Design the front one of two cross-frames that hold the fin and tailplane in the tail of a small aircraft. Heights are from the fuselage seam, widths from the centre line.

1. Room inside the shell at this station: 87 each side, 114 above, 70 below. The frame is bonded to the shell all round.
2. A rail 6 thick runs along the seam on each side. Its notch bears on this frame 74 out.
3. A glass strip 25 high and 0.5 thick lies inside the shell across each seam.
4. Two level shelves, 6 thick, end here in tenons 30 wide, undersides at 14 and 76.
5. Two upright plates, 6 thick, end here in tenons 18 high, centred 53 out and 53 up.
6. Four leads, up to 3 thick, pass 8 to 18 below the seam, up to 24 out.
7. Full rudder puts 320 N sideways into the upper shelf's tenon and 240 N the other way into the lower.
8. Damp storage; 150 a year.

The shelves and plates that meet this frame end in tenons, so a flat plate with mortises does the job. I cut it by laser from 6 mm birch plywood and seal it against damp. The laser needs no tool at 150 a year and places all the mortises in one setting, so the frame also serves as the jig for shelves and plates.

The mortises are 0.5 mm wider than the 6 mm tenons, for the plywood's scatter, but only 0.2 mm longer, because that direction locates. If the glue took nothing, 320 N on a 6 × 6 mm tenon edge would be 9 MPa.

The rim is cut square and the shell narrows aft, so the bond line is 0.1 mm at the rear face and opens to as much as 0.6 mm at the front; thickened epoxy fills it. It steps in by another 0.6 mm beside the seam for the glass strip, and is notched for the rails. One round-ended opening, 84 × 44 mm and centred 20 mm below the seam, passes the leads and saves weight in the tail.

The part in CadQuery (millimetres):

```python
"""Tail frame."""

import math
import cadquery as cq

GLUE = 0.1
MORTISE_PLAY = 0.5
PLY = 6
HULL = [(218, 56, 71, 44), (228, 66, 84, 55), (242, 75, 95, 65), (265, 82, 104, 73), (410, 98, 122, 87), (570, 111, 138, 98),
        (765, 120, 146, 112), (900, 120, 146, 121), (1060, 120, 146, 125), (1225, 120, 146, 121), (1365, 120, 146, 115),
        (1460, 118, 146, 111), (1590, 113, 137, 106), (1720, 107, 131, 99), (1880, 99, 125, 87), (2040, 90, 117, 74),
        (2200, 81, 107, 62), (2270, 78, 103, 58)]
FULLNESS, RIM_TURN = 2.3, 8  # the halves are superellipses, cut short at the seam for 3 degrees of draft
STRIP = (25, 0.5)  # cured glass-epoxy inside the seam and the joint of the decks, lapping 12 on each shell
CROWN = max(row[2] for row in HULL)
TAIL_FRAME = (2085, PLY)
RAIL_NOTCH = 4  # notches in the rails set their stations
RAIL_WIDTH = 16
TENON = 30
SHORT_TENON = 18
FIN_STEP_Z = (14, 76)
BEARER_Y = 53
TAIL_ROOT = (94, 53)


def between(rows, s):
    """A row at station s, on curves that pass through the given rows and never overshoot them."""
    rates = [[(v - u) / (b[0] - a[0]) for u, v in zip(a[1:], b[1:])] for a, b in zip(rows, rows[1:])]
    slopes = [rates[0], *([2 * p * q / (p + q) if p * q > 0 else 0 for p, q in zip(a, b)] for a, b in zip(rates, rates[1:])), rates[-1]]
    k = max(0, min(len(rows) - 2, sum(row[0] <= s for row in rows) - 1))
    h = rows[k + 1][0] - rows[k][0]
    t = (s - rows[k][0]) / h
    return [(1 + 2 * t) * (1 - t) ** 2 * a + t * (1 - t) ** 2 * h * p + t * t * (3 - 2 * t) * b + t * t * (t - 1) * h * q
            for a, b, p, q in zip(rows[k][1:], rows[k + 1][1:], slopes[k], slopes[k + 1])]


def oval(turn):
    c, s = math.cos(math.radians(turn)), math.sin(math.radians(turn))
    r = (abs(c) ** FULLNESS + abs(s) ** FULLNESS) ** (-1 / FULLNESS)
    return r * c, r * s


def hull_inside(s, turn, half):
    """A point inside the upper (1) or lower (-1) half; turn runs from 0 at the right seam to 180 at the left, each 1 past it."""
    wide, high, deep = between(HULL, s)
    (y, z), (rim_y, rim_z) = oval(90 + (turn - 90) * (1 - RIM_TURN / 90)), oval(RIM_TURN)
    return cq.Vector(s, wide * y / rim_y, half * (((high if half > 0 else deep) + 1) * (z - rim_z) / (1 - rim_z) - 1))


def hull_normal(s, turn, half):
    along = hull_inside(s + 0.1, turn, half) - hull_inside(s - 0.1, turn, half)
    around = hull_inside(s, turn + 0.1, half) - hull_inside(s, turn - 0.1, half)
    return (along.cross(around) * -half).normalized()


def hull_point(s, turn, half, off):
    """The same point on a surface that lies off further out, at the same station."""
    n = hull_normal(s, turn, half)
    return hull_inside(s, turn, half) + cq.Vector(0, n.y, n.z) * (off / (1 - n.x ** 2))


def hull_turn(s, z):
    low, high = 0, 90
    while high - low > 0.001:
        middle = (low + high) / 2
        low, high = (middle, high) if hull_inside(s, middle, 1 if z > 0 else -1).z / z < 1 else (low, middle)
    return low


def hull_width(s, z):
    return hull_point(s, hull_turn(s, z), 1 if z > 0 else -1, -GLUE).y


def hull_outline(stations, off):
    """The cross-section that fits at all these stations; x runs out to the right from the centre line, y up from the seam."""
    turns = [0.4 + 179.2 * k / 18 for k in range(19)]
    upper, lower = ([min(((p.y, p.z) for p in (hull_point(s, turn, half, off) for s in stations)), key=lambda p: math.hypot(*p))
                     for turn in turns] for half in (1, -1))
    right, left = ((min(upper[k][0], lower[k][0], key=abs), 0) for k in (0, -1))
    return (
        cq.Workplane("XY")
        .spline([right, *upper[1:-1], left], parameters=range(len(turns)))
        .spline([left, *lower[-2:0:-1], right], parameters=range(len(turns)))
        .wire()
    )


def rail_edge(s):
    return min(hull_width(s, z) for z in (PLY / 2, -PLY / 2)) - STRIP[1] - GLUE


def rail_seat(stations):
    return min(rail_edge(s) for s in stations) - RAIL_WIDTH + RAIL_NOTCH


def frame_blank(frame):
    """The fuselage's section, notched for the seam rails and let in for the strips."""
    stations = (frame[0], sum(frame))
    let_in = (
        cq.Workplane("XY")
        .rect(2 * CROWN, STRIP[0] + 2 * GLUE)
        .extrude(PLY)
        .cut(hull_outline(stations, -2 * GLUE - STRIP[1]).extrude(PLY))
    )
    rails = (
        cq.Workplane("XY")
        .rarray(2 * (rail_seat(stations) - GLUE + RAIL_WIDTH), 1, 2, 1)
        .rect(2 * RAIL_WIDTH, PLY + 2 * GLUE)
        .extrude(PLY)
    )
    return hull_outline(stations, -GLUE).extrude(PLY).cut(let_in).cut(rails)


result = (
    frame_blank(TAIL_FRAME)
    .pushPoints([(0, z + PLY / 2) for z in FIN_STEP_Z])
    .rect(TENON + 2 * GLUE, PLY + MORTISE_PLAY)
    .cutBlind(PLY)
    .pushPoints([(0, -20)])
    .slot2D(84, 44)
    .cutBlind(PLY)
    .pushPoints([(BEARER_Y, TAIL_ROOT[1]), (-BEARER_Y, TAIL_ROOT[1])])
    .rect(PLY + MORTISE_PLAY, SHORT_TENON + 2 * GLUE)
    .cutBlind(PLY)
)
```
